Each feed roller of a woodworking machine hangs on a swinging case. A spring round the case's pivot presses the roller on the wood.

- It sits round a fixed boss, 40 mm across and 41 mm at its root, in a space 21 mm long.
- It pushes on a 9 mm pin parallel to the pivot, 42.7 mm from it. At rest the pin lies 19 degrees below level; it rises through 25 degrees.
- Its other end can rest on a floor about 43 mm below the pivot.
- Torque about the pivot: at least 4.5 N m at rest, at most 10 N m with the pin fully raised.
- One of the three cases points the opposite way; the same spring should serve it.
- The next pivot is 61.7 mm away.
- Greasy, dusty surroundings; 9,000 a year.

The torque has to stay fairly even over 25 degrees, so the spring needs several coils and a good preload. Three turns of 4.5 mm spring wire, at a mean diameter of 49 mm when wound up at rest, give about 147 N mm per degree. Both legs push the coil upward, so it leans on the boss, about 2 mm off centre at rest. On levers of about 30 mm that gives back some 4 degrees at each leg, 8 in all; at full lift the coil is tighter and gives back about 5. Preloaded 40 degrees, the spring keeps 32 degrees at rest and 60 at full lift, which makes 4.7 N m and 8.8 N m. The wire then sees about 985 MPa in plain bending, which suits hard-drawn spring wire.

Lifting the pin winds the coil tighter. Its inside is 44.5 mm at rest and shrinks by about 1 mm, so it leans on the boss but never grips the 41 mm root.

The pitch is 5 mm free and 4.8 mm at rest, so the coils don't rub on each other, and the whole is 19 mm long in the 21 mm space.

Both legs are straight, tangential and 46 mm long: one reaches the floor, the other lies across the pin and can slide on it. With no hooks, the spring can be turned end for end to serve the opposite case.

The model shows the spring in its free shape, which is the one the spring maker needs: 1045 degrees of winding between its legs and a mean diameter of 50.9 mm. Fitting winds it up by 40 degrees, to 1085 degrees and 49 mm. Made to that wound-up shape it would have no preload and give no torque at rest, where 4.5 N m is needed.

The model, in build123d:

```python
"""Torsion spring, drawn in its free shape, not wound up as it sits at rest; the coil's axis is z."""

import math
from build123d import *

ROLLER_D = 120
BAND_Y = 102.5
RIM_Y = (188, 163)
HOUSING_Z = (26, 215.5)
SHELL_T = 3.4
DIE_IN = 1.2
CHAIN_P = 9.525
SMALL_TEETH = 11
LINKS = {"case": 20, "short": 24, "long": 38, "drive": 26}
CHAIN_SLACK = 0.2  # the shafts stand so much nearer than a taut chain would hold them
DROOP = 19
TAIL_D = 9
SPRING_WIRE = 4.5
SPRING_R = 24.5  # radius, pitch and turns are those of the spring wound up at rest
SPRING_PITCH = 4.8
SPRING_TURNS = 3
SPRING_LEG = 46
SPRING_PRELOAD = 40  # degrees that fitting winds it up


def polar(r, angle, about=(0, 0)):
    return about[0] + r * math.cos(math.radians(angle)), about[1] + r * math.sin(math.radians(angle))


def tan(angle):
    return math.tan(math.radians(angle))


def pitch_radius(teeth):
    return CHAIN_P / 2 / math.sin(math.pi / teeth)


def chain_centres(n1, n2, links):
    """The distance at which a chain of so many links lies taut on two sprockets."""
    centres = (links - (n1 + n2) / 2) * CHAIN_P / 2
    for _ in range(8):
        a = math.asin((pitch_radius(n1) - pitch_radius(n2)) / centres)
        centres = (links - n1 * (0.5 + a / math.pi) - n2 * (0.5 - a / math.pi)) * CHAIN_P / 2 / math.cos(a)
    return centres


CASE_L, SHORT_RUN, LONG_RUN = (chain_centres(SMALL_TEETH, SMALL_TEETH, LINKS[k]) - CHAIN_SLACK for k in ("case", "short", "long"))
FIRST_PIVOT = polar(CASE_L, DROOP, (0, ROLLER_D / 2))


def spring_legs():
    """Where the legs leave the coil on a case that points to the right, seen from the front: the fixed one reaches the floor, the other lies on the pin."""
    moving = -DROOP - 90 + math.degrees(math.asin((SPRING_R + (TAIL_D + SPRING_WIRE) / 2) / CASE_L))
    drop = FIRST_PIVOT[1] - HOUSING_Z[0] - SHELL_T - (RIM_Y[0] - BAND_Y - SPRING_WIRE) * tan(DIE_IN)
    fixed = -90 + math.degrees(math.asin(drop / math.hypot(SPRING_LEG, SPRING_R + SPRING_WIRE / 2)) - math.atan2(SPRING_R + SPRING_WIRE / 2, SPRING_LEG))
    return fixed, moving


SPRING_WRAP = 360 * SPRING_TURNS + spring_legs()[1] - spring_legs()[0]
SPRING_H = SPRING_PITCH * SPRING_WRAP / 360
FREE_WRAP = SPRING_WRAP - SPRING_PRELOAD
FREE_R, FREE_PITCH = (size * SPRING_WRAP / FREE_WRAP for size in (SPRING_R, SPRING_PITCH))  # the same length of wire, less wound


def spring_path():
    """The wire's middle: the fixed leg, the coil rising along z from (r, 0, 0), the moving leg."""
    tip = (*polar(SPRING_LEG, FREE_WRAP + 90, polar(FREE_R, FREE_WRAP)), SPRING_H)
    return (FREE_R, -SPRING_LEG, 0), Edge.make_helix(FREE_PITCH, SPRING_H, FREE_R), tip


with BuildPart() as spring:
    with BuildSketch(Plane.XZ):
        with Locations((FREE_R, 0)):
            Circle(SPRING_WIRE / 2)
    sweep(path=spring_path()[1], is_frenet=True)
    for face in spring.faces().filter_by(GeomType.PLANE):
        extrude(face, amount=SPRING_LEG)

result = spring.part
```
